- Ballast for the oval base of a laboratory stand. Two identical pieces lie stacked under a plastic cover; together they must weigh at least 1.4 kg.
- Room: an ellipse of 202 × 136 mm, 10 mm high for the stack. Datum: centre of the ellipse, x along its length.
- Four cover bosses, 6 mm across, at x = −40 and 58, y = ±20, reach 4.7 mm down into the stack. Each takes a screw from below with a washer 9 mm across, which bears halfway up the stack.
- A swivel pin, 8 mm across, passes down at x = 84, y = 0. Disc springs and a 20 mm washer round its end press up with 150 N, also halfway up the stack.
- No screw head may stand out below.
- Indoor bench, occasional splashes.
- 16,000 a year.

Two pieces share 10 mm, so each is a 5 mm plate. In mild steel an ellipse of 200 × 132 mm weighs 0.78 kg after its holes, 1.56 kg the pair.

The upper plate needs narrow holes for the bosses and pin; the lower needs wide ones for the washers. One shape does both. The narrow holes are 6.8 and 9 mm; each has a wide one, 10.5 or 21.5 mm, mirrored across the plate's middle. Turn the lower plate end for end and its wide holes line up under the narrow ones, like counterbores. All holes are punched straight through, so nothing is milled.

The largest hole leaves 5.25 mm to the edge, just over the plate's thickness, which a die can pierce cleanly. The blanks are tumbled to take off the burr and zinc plated against splashes.

The washers hold only the upper plate. The lower one must be bonded to it.

CAD program (OpenSCAD, mm):

```openscad
// Base weight. The lower plate lies turned end for end, so that its wide holes are counterbores to the upper one's narrow holes.

$fn = 96;

BASE_L = 212;
BASE_W = 144;
WEIGHT_T = 5;
WEIGHT_INSET = 6;
WEIGHT_SCREWS = [for (x = [-40, 58], y = [-20, 20]) [x, y]];
// in the weight: the hole above, and the room for the washer below
BOSS_BORE = [6.8, 10.5];
SWIVEL_BORE = [9, 21.5];
SWIVEL_X = 84;

module ellipse(rx, ry) {
    scale([rx, ry]) circle(r = 1, $fn = 360);
}

module bores(places, diameters) {
    for (p = places) {
        translate(p) circle(d = diameters[0]);
        translate([-p[0], p[1]]) circle(d = diameters[1]);
    }
}

module weight() {
    linear_extrude(height = WEIGHT_T)
        difference() {
            ellipse(BASE_L / 2 - WEIGHT_INSET, BASE_W / 2 - WEIGHT_INSET);
            bores(WEIGHT_SCREWS, BOSS_BORE);
            bores([[SWIVEL_X, 0]], SWIVEL_BORE);
        }
}

weight();
```
